Inside a waiter robot's torso stands a welded mast of four 20 mm square steel tubes, centred 55 mm to each side and 42 mm ahead of and behind the robot's axis; this plate ties them together 600 mm above the floor and steadies the torso's two side ribs. Each rib has a flat rear face 12.5 mm behind the axis. There, 144 mm out from the axis, it offers an M4 screw 576 mm above the floor and, 12 mm lower, a 4 mm dowel that stands out 5 mm and must be located sideways but left free in height, as a higher plate sets that. A 40 mm cable loom climbs the middle, the torso's wall leaves 160 mm to each side, and someone may push on a rib with 40 N; 150 a year.

It is welded to steel tubes, so it is mild steel too: 2 mm sheet, laser cut, bent, and powder coated with the finished mast. Four 20.4 mm square openings slide over the tubes and hold them in position for welding. A 44 mm hole takes the loom's grommet.

The ribs need an upright face, which a flat plate can't offer. So the plate, 146 x 120 mm, sends an arm out to each side, and the arm's front edge is bent down against the rib's rear face. The arms taper toward the tip, where they are 18 mm deep with the flange, and end 154 mm out.

Each flange has a hole for an M4 clinch nut and, below it, an upright slot 4.2 mm wide for the dowel. That leaves the dowel 0.1 mm on each side, which a powder coat 0.06 to 0.1 mm thick would all but fill, so the slots and the clinch nuts' holes are plugged while the mast is coated. A 40 N push acts 24 mm below the plate; even if only a 20 mm strip of flange resists it, the stress is 0.96 N m / 13.3 mm³ = 72 MPa.

The part in CadQuery (millimetres):

```python
"""Hip plate."""

import cadquery as cq

SIDES = (1, -1)  # the robot's own left (+x), then its right


def pair(x, y=0):
    return [(side * x, y) for side in SIDES]


def four(x, y):
    return pair(x, -y) + pair(x, y)


RIB_T = 25
RIB_LUG_W = 28
RIB_LUG_DROP = 30
RIB_LUG_SPREAD = 6
RIB_DOWEL_HOLE = 4.2
RIB_DOWEL_SLOT = 3
TONGUE_TIP = 10
CLINCH_HOLE = 5.4
GROMMET_HOLE = 44
SHEET = 2  # brackets
TUBE = 20
TUBE_R = 2
UPRIGHTS = four(55, 42)
MAST_PLATE = (146, 120)
HIP_Z = 600
OUTRIGGERS = {HIP_Z: 144}  # the plate's level, and how far out it holds the ribs
OUTRIGGER_ROOT, OUTRIGGER_TIP = 40, 14


def outrigger_plan(level, t, root):
    """The two arms that the plate at level sends out to the ribs, from x = root."""
    reach, front = OUTRIGGERS[level] + TONGUE_TIP, RIB_T / 2 + 2 * t
    half = [(reach, front), (reach, front + OUTRIGGER_TIP), (root - TONGUE_TIP, front + OUTRIGGER_ROOT)]
    points = half + [(-x, y) for x, y in half[::-1]]
    return cq.Workplane("XY", origin=(0, 0, level)).polyline(points).close().extrude(t)


def outrigger_flanges(level, t, root):
    """The front edge of each arm, bent down; a rib's lug is screwed against it, and its dowel enters it."""
    x, y, z, start = OUTRIGGERS[level], RIB_T / 2, level - RIB_LUG_DROP, root + 4
    bottom, tip = z - RIB_LUG_W / 2, y + t / 2 + OUTRIGGER_TIP
    bend_y, bend_z = y + 2 * t, level - t  # the bend's centre, one thickness of radius inside
    flange = (
        cq.Workplane("YZ", origin=(start, 0, 0))
        .moveTo(y, bottom)
        .lineTo(y, bend_z)
        .tangentArcPoint((bend_y, level + t), relative=False)
        .lineTo(tip, level + t)
        .lineTo(tip, level)
        .lineTo(bend_y, level)
        .tangentArcPoint((y + t, bend_z), relative=False)
        .lineTo(y + t, bottom)
        .close()
        .extrude(x + TONGUE_TIP - start)
    )
    front = cq.Workplane("XZ", origin=(0, y, 0))
    clinch = front.center(x, z + RIB_LUG_SPREAD).circle(CLINCH_HOLE / 2).extrude(-t)
    # a rib's lower dowel sits in an upright slot
    dowel = (
        cq.Workplane("XZ", origin=(0, y, 0))
        .center(x, z - RIB_LUG_SPREAD)
        .slot2D(RIB_DOWEL_SLOT + RIB_DOWEL_HOLE, RIB_DOWEL_HOLE, 90)
        .extrude(-t)
    )
    return flange.cut(clinch).cut(dowel).mirror("YZ", union=True)


z = HIP_Z
wide, deep = MAST_PLATE

tubes = (
    cq.Workplane("XY", origin=(0, 0, z))
    .pushPoints(UPRIGHTS)
    .rect(TUBE + 0.4, TUBE + 0.4)
    .extrude(SHEET)
    .edges("|Z")
    .fillet(TUBE_R)
)
grommet = cq.Workplane("XY", origin=(0, 0, z)).circle(GROMMET_HOLE / 2).extrude(SHEET)

plate = (
    cq.Workplane("XY", origin=(0, 0, z))
    .box(wide, deep, SHEET, centered=(True, True, False))
    .edges("|Z")
    .fillet(8)
    .union(outrigger_plan(z, SHEET, wide / 2))
    .cut(tubes)
    .cut(grommet)
    .union(outrigger_flanges(z, SHEET, wide / 2))
)

result = plate
```
